House the zoom camera on the left of a tilting head; 150 a year. Datum: tilt axis; x outboard from the head's centre plane, y forward, z up.

- Drive hub: flange 50, face at x = 41, M4 threads on a 27 square, shaft 20. Its set screw at x = 50 is reached from the front. Screws enter from the central post, whose side is at x = 36 with a 50 mm opening.
- Camera: x = 88 to 138, y = -18 to 72, z = ±28, 240 g. M3 threads underneath at (113, 5), (99, 55), (127, 55). Lens 42, on x = 113. Window glass 51 × 2.
- A lid closes the top at z = 44, screwed from below at (68, ±58) and (148, 0).
- Plugs are reached from behind through a cover with screws at x = 76 and 98, z = -36.

It tilts 48° each way. Fixed surfaces lie 103 below and 107 behind the axis. Peak torque is 3 N m.

The case needs a good outer face, many bosses and openings on three sides. I mould it in ABS with 3 mm walls and 1° of draft; three slides form the side openings.

It is an open tub from x = 38 to 169, y = ±85 and z = -58 to 44. Its lower edges are rounded to 9 mm, so they sweep within 100 mm of the axis and clear both fixed surfaces.

Draft would tilt the case on its hub. Outside, a raised pad makes the wall upright; inside, the hub's seat is milled flat, leaving 3 mm. The four screw holes are 6 mm, for brass sleeves that keep the clamping force off the plastic.

Hollow towers carry the camera at z = -28 and the lid at z = 44, with their screws driven from below. The front has a 44 mm lens opening with a recess for the glass, and a 6 mm hole for the set screw's key. The rear opening is 34 × 50 mm.

The model, in CadQuery:

```python
"""Camera case left. Drawn with x outboard, as the right-hand case, then mirrored: in the result outboard is -x."""

import math
import cadquery as cq

SIDES = (1, -1)

CLEAR = {3: 3.4, 4: 4.5, 5: 5.5, 6: 6.6, 8: 9}
PILOT = 2.3
LIMITERS = {3: (5, 2), 4: (6, 3)}  # knurled sleeves that take a screw's clamping force off the plastic: outside, length
SHAFT_D = 20
HUB_FLANGE = 50
HUB_SCREW_Z = 9
HUB_HOLES = 27
DRAFT, HOOD_WALL, CASE_WALL = 1, 2.5, 3  # of the mouldings
SLOPE = math.tan(math.radians(DRAFT))
CASE_X, CASE_HALF, CASE_Z, CASE_R = (38, 169), 85, (-58, 44), (12, 45, 34)  # corners: inner, rear, front
CASE_SEAT, LENS_X, LENS_D, BEZEL_D, BEZEL_H, OPTIC = CASE_X[0] + CASE_WALL, 113, 44, 58, 2, (50, 90, 56)
OPTIC_SCREWS, CASE_LID_SCREWS = [(LENS_X, 5), (LENS_X - 14, 55), (LENS_X + 14, 55)], [(68, -58), (68, 58), (148, 0)]
HUB_FLAT, HUB_PAD = ((CASE_SEAT, CASE_SEAT + 19), (-35, 35)), ((-35, 35), (-30, CASE_Z[1]))  # milled inside the drafted wall; moulded outside it
HATCH_X = (66, 108)
HATCH_BOSS = 3
HATCH_SCREWS = [(sum(HATCH_X) / 2 + s * 11, -36) for s in SIDES]


def block(x, y, z):
    """A block between limits."""
    return (
        cq.Workplane("XY")
        .box(x[1] - x[0], y[1] - y[0], z[1] - z[0], centered=False)
        .translate((x[0], y[0], z[0]))
    )


def case_plan(inset, z):
    """A camera case at its rim; the origin is on the tilt axis."""
    (x0, x1), y = (CASE_X[0] + inset, CASE_X[1] - inset), CASE_HALF - inset
    inner, rear, front = (v - inset for v in CASE_R)
    return (
        cq.Workplane("XY", origin=(0, 0, z))
        .moveTo(x0 + inner, -y)
        .lineTo(x1 - rear, -y)
        .tangentArcPoint((rear, rear))
        .lineTo(x1, y - front)
        .tangentArcPoint((-front, front))
        .lineTo(x0 + inner, y)
        .tangentArcPoint((-inner, -inner))
        .lineTo(x0, inner - y)
        .tangentArcPoint((inner, -inner))
        .close()
        .val()
    )


def case_tub(inset):
    """The drafted body, narrowing from the parting line to a rounded floor."""
    floor = CASE_Z[0] + inset
    narrowed = inset + SLOPE * (CASE_Z[1] - floor)
    tub = cq.Solid.makeLoft([case_plan(inset, CASE_Z[1]), case_plan(narrowed, floor)], True)
    return cq.Workplane(obj=tub).faces("<Z").edges().fillet(9 - inset)


def towers(points, top, r):
    """Cones from under the case's floor up to a level."""
    high = top - CASE_Z[0]
    cone = cq.Solid.makeCone(r + 2 * SLOPE * high, r, high)
    return (
        cq.Workplane("XY", origin=(0, 0, CASE_Z[0]))
        .pushPoints(points)
        .eachpoint(lambda loc: cone.moved(loc), useLocalCoordinates=True)
    )


CASE_TOWERS = [(OPTIC_SCREWS, -OPTIC[2] / 2), (CASE_LID_SCREWS, CASE_Z[1])]


def case_room():
    room = case_tub(CASE_WALL)
    for points, top in CASE_TOWERS:
        room = room.cut(towers(points, top, 4 + HOOD_WALL))
    return room


def case_moulding():
    hub = cq.Workplane("YZ", origin=(CASE_X[0], 0, 0))
    bezel = cq.Workplane("XZ", origin=(LENS_X, CASE_HALF + BEZEL_H, 0))
    front = cq.Workplane("XZ", origin=(0, CASE_HALF, 0))
    hatch = cq.Workplane("XZ", origin=(0, -CASE_HALF - HATCH_BOSS, 0))

    case = (
        case_tub(0)
        .union(block((CASE_X[0], CASE_SEAT), *HUB_PAD))
        .union(bezel.circle(BEZEL_D / 2).extrude(2 * CASE_WALL))  # window
        .union(hatch.pushPoints(HATCH_SCREWS).circle(7 / 2).extrude(-(HATCH_BOSS + 2)))
        .cut(case_room())
    )
    for points, top in CASE_TOWERS:
        case = case.cut(towers(points, top - CASE_WALL, 4))
        case = case.cut(
            cq.Workplane("XY", origin=(0, 0, top)).pushPoints(points).circle(CLEAR[3] / 2).extrude(-CASE_WALL)
        )

    # shaft hole with its lead-in, and the hub's screws
    shaft_r = (SHAFT_D + 0.6) / 2
    lead = cq.Solid.makeCone(shaft_r + 1, shaft_r, 1, cq.Vector(CASE_X[0], 0, 0), cq.Vector(1, 0, 0))
    case = (
        case.cut(hub.circle(shaft_r).extrude(2 * CASE_WALL))
        .cut(cq.Workplane(obj=lead))
        .cut(hub.rarray(HUB_HOLES, HUB_HOLES, 2, 2).circle(LIMITERS[4][0] / 2).extrude(2 * CASE_WALL))
    )

    case = (
        case.cut(bezel.circle((LENS_D + 8) / 2).extrude(BEZEL_H + 1))
        .cut(front.center(LENS_X, 0).circle(LENS_D / 2).extrude(2 * CASE_WALL))
    )
    key = cq.Workplane("XZ", origin=(CASE_SEAT + HUB_SCREW_Z, CASE_HALF, 0)).circle(6 / 2).extrude(2 * CASE_WALL)
    case = case.cut(key)  # for the key of the hub's set screw

    opening = block((HATCH_X[0] + 4, HATCH_X[1] - 4), (-CASE_HALF, 2 * CASE_WALL - CASE_HALF), (-26, 24))
    return (
        case.cut(opening.edges("|Y").fillet(4))
        .cut(hatch.pushPoints(HATCH_SCREWS).circle(PILOT / 2).extrude(-(HATCH_BOSS + 2 * CASE_WALL)))
    )


def make_camera_case_right():
    flat = block(*HUB_FLAT, (-HUB_FLANGE / 2 - 1, CASE_Z[1])).edges("|Z").fillet(8.5)
    return case_moulding().cut(flat)


result = make_camera_case_right().mirror("YZ")
```
